We need 80,000 shafts a year for a drone motor that runs at 21,500 rpm. Heights are from the motor's mounting face.

From below, the shaft meets:

- An M2.5 x 4 retaining screw with a 0.5 mm washer. The washer presses a 1 mm thick O-ring against the lower bearing, whose face is at 2.6. The O-ring wants about a fifth of squeeze.
- Two 604 bearings, 4 mm bore, at 2.6 to 6.6 and 9.8 to 13.8. The shaft must slide in them, so that the O-ring can preload the pair.
- An aluminium bell cap with a 5.5 mm bore, from 15.6 to 19.5, fixed to the shaft.
- A propeller on the cap, 5.1 mm bore and 7 mm high, then an M5 lock nut 7.1 mm high.

The propeller pulls up with 28 N. Hard landings bend the shaft.

At 80,000 a year a stepped pin is cheaper headed from wire than turned from bar, and heading wastes little steel. Stainless 420 can be hardened, which the journal needs, and resists rust in wet grass. The M5 thread is rolled. The bearing and press fits are ground after hardening.

The journal is 3.994 mm, so it slides in the bearings. Above them a 6.4 mm collar fills the 1.8 mm up to the cap. The shaft is pressed in from below, 0.03 mm tight, until the collar meets the cap. Tightening the propeller nut then draws the joint closer instead of pulling it apart.

The stud ends at 33.7, just past the top of the nut. Its lower part is plain and centres the propeller. The lower end face is at 1.8, which leaves the O-ring 0.8 mm. The M2.5 hole leaves a wall of 0.75 mm, and 28 N puts only about 4 MPa on it.

A hard landing bends the shaft most where the journal meets the collar. Hardened steel cracks from a sharp corner, and a grinding wheel can't cut one. So the shaft has a 0.15 mm radius there, and another where the press seat meets the collar. The bearing's bore edge is rounded by at least 0.2 mm and the cap's is bevelled by 0.3 mm, so both still seat on the collar.

CAD program (CadQuery, mm):

```python
"""Motor shaft."""

import cadquery as cq

BEARING_BORE = 4
BEARING_W = 4
BEARING_ZS = (2.6, 9.8)
JOURNAL_D = BEARING_BORE - 0.006
TUBE_TOP = BEARING_ZS[1] + BEARING_W
SEAT_Z = 19.5
WEB_Z = 15.6
CAP_BORE = 5.5
SHAFT_END = 1.8
SHAFT_TOP = 33.7
M5 = 5
COLLAR_D, PRESS, END_SCREW, END_THREAD = 6.4, 0.03, 2.5, 4.5
LEAD_IN = 0.3
COLLAR_FILLET = 0.15  # where journal and press seat meet the collar; clears the bore edges of bearing and cap

journal, collar, seat, stud, c = JOURNAL_D / 2, COLLAR_D / 2, (CAP_BORE + PRESS) / 2, M5 / 2, LEAD_IN
drill = (END_SCREW - 0.45) / 2

shaft = (
    cq.Workplane("XZ")
    .moveTo(END_SCREW / 2, SHAFT_END)
    .lineTo(journal - c, SHAFT_END)
    .lineTo(journal, SHAFT_END + c)
    .lineTo(journal, TUBE_TOP - COLLAR_FILLET)
    .tangentArcPoint((COLLAR_FILLET, COLLAR_FILLET), relative=True)
    .lineTo(collar, TUBE_TOP)
    .lineTo(collar, WEB_Z)
    .lineTo(seat + COLLAR_FILLET, WEB_Z)
    .tangentArcPoint((-COLLAR_FILLET, COLLAR_FILLET), relative=True)
    .lineTo(seat, SEAT_Z - 2 * c)
    .lineTo(stud, SEAT_Z - c)
    .lineTo(stud, SHAFT_TOP - 2 * c)
    .lineTo(stud - 2 * c, SHAFT_TOP)
    .lineTo(0, SHAFT_TOP)
    .lineTo(0, SHAFT_END + END_THREAD + 1.6)
    .lineTo(drill, SHAFT_END + END_THREAD + 1)
    .lineTo(drill, SHAFT_END + END_THREAD)
    .lineTo(END_SCREW / 2, SHAFT_END + END_THREAD)
    .close()
    .revolve(360, (0, 0, 0), (0, 1, 0))
)

result = shaft
```
